- Needed: a core for a plastic fine-focus knob, which fixes the knob to its shaft and can be loosened and tightened again in service.
- Datum: outer face of the bearing plate that the shaft comes through.
- Shaft: 3.4 or 3.45 mm in diameter, ending at 18.1 mm, with a flat 1.35 mm from its axis over the last 9 mm.
- A spring washer, 3.7 x 7 mm, lies on the plate and is 0.5 mm high when fitted. This part presses on it with 10 N.
- Knob: ABS hub, 12.1 mm outside at its thin end. Keep at least 1.7 mm of plastic round the part. The knob has a 3.3 mm cross hole for a key at 13.1 mm.
- Torque: about 10 N mm, both ways.
- Indoors, 5 to 40 °C, traces of grease and ethanol.
- Quantity: 8,000 a year.

A set screw tightened in ABS would soon strip its thread, so the thread is put in a brass bush, turned from C360 bar.

- **Outside.** The body is 8.58 mm for an 8.5 mm hole in the knob, a press fit that leaves 1.8 mm of plastic at the hub's thin end. Both ends taper to 8 mm to start it straight.
- **Knurl.** 26 grooves, 0.2 mm deep, run over 9.1 mm of the length. The band stops 1 mm short of the screw thread, so the tapped hole opens in a plain surface.
- **Bore and length.** The bore is reamed to 3.5 mm. At 17.6 mm long, the bush fills the space from the spring washer to the shaft's end. With 0.1 mm of play it can tilt only 0.1 / 17.6, or 0.11 mm at 20 mm radius, so the knob runs true.
- **Thread.** One M3 hole crosses a 2.5 mm wall, which gives five turns of thread. The opposite wall stays whole.

CAD program (CadQuery, mm):

```python
"""Fine bush. z runs along the shaft toward its end; the bearing plate's outer face, the datum, is at z = 19.9."""

from math import pi
import cadquery as cq

WAVE = 0.5
PLATE_Z = 18
PLATE_T = 1.9
FINE_D = 3.5
FINE_HUB = PLATE_Z + PLATE_T + WAVE
FINE_END = 38
FINE_SET = 33
FINE_BUSH = dict(d=8.5, bore=FINE_D, ends=(FINE_HUB, FINE_END), screw=FINE_SET)


def knurl(body, d, z0, z1, count, depth=0.3):
    """Straight knurl on a band of diameter d."""
    half = pi * d / count * 0.4
    groove = [(d / 2 - depth, 0), (d / 2, -half), (d / 2 + 0.2, -half), (d / 2 + 0.2, half), (d / 2, half)]
    cutter = cq.Workplane("XY", origin=(0, 0, z0)).polyline(groove).close().extrude(z1 - z0)
    for k in range(count):
        body = body.cut(cutter.rotate((0, 0, 0), (0, 0, 1), 360 * k / count))
    return body


def knob_bush(d, bore, ends, screw):
    z0, z1 = ends
    outer = d + 0.08
    sleeve = (
        cq.Workplane("XZ")
        .polyline([
            (bore / 2, z0),
            ((d - 0.5) / 2, z0),
            (outer / 2, z0 + 0.5),
            (outer / 2, z1 - 0.5),
            ((d - 0.5) / 2, z1),
            (bore / 2, z1),
        ])
        .close()
        .revolve(360, (0, 0, 0), (0, 1, 0))
    )

    band = (z0 + 1, screw - 2.5) if screw > sum(ends) / 2 else (screw + 2.5, z1 - 1)
    sleeve = knurl(sleeve, outer, *band, round(3 * d), 0.2)

    # M3 set screw, through one wall into the bore
    set_screw = cq.Workplane("YZ", origin=(0, 0, screw)).circle(3 / 2).extrude(d / 2 + 0.5)
    return sleeve.cut(set_screw)


result = knob_bush(**FINE_BUSH)
```
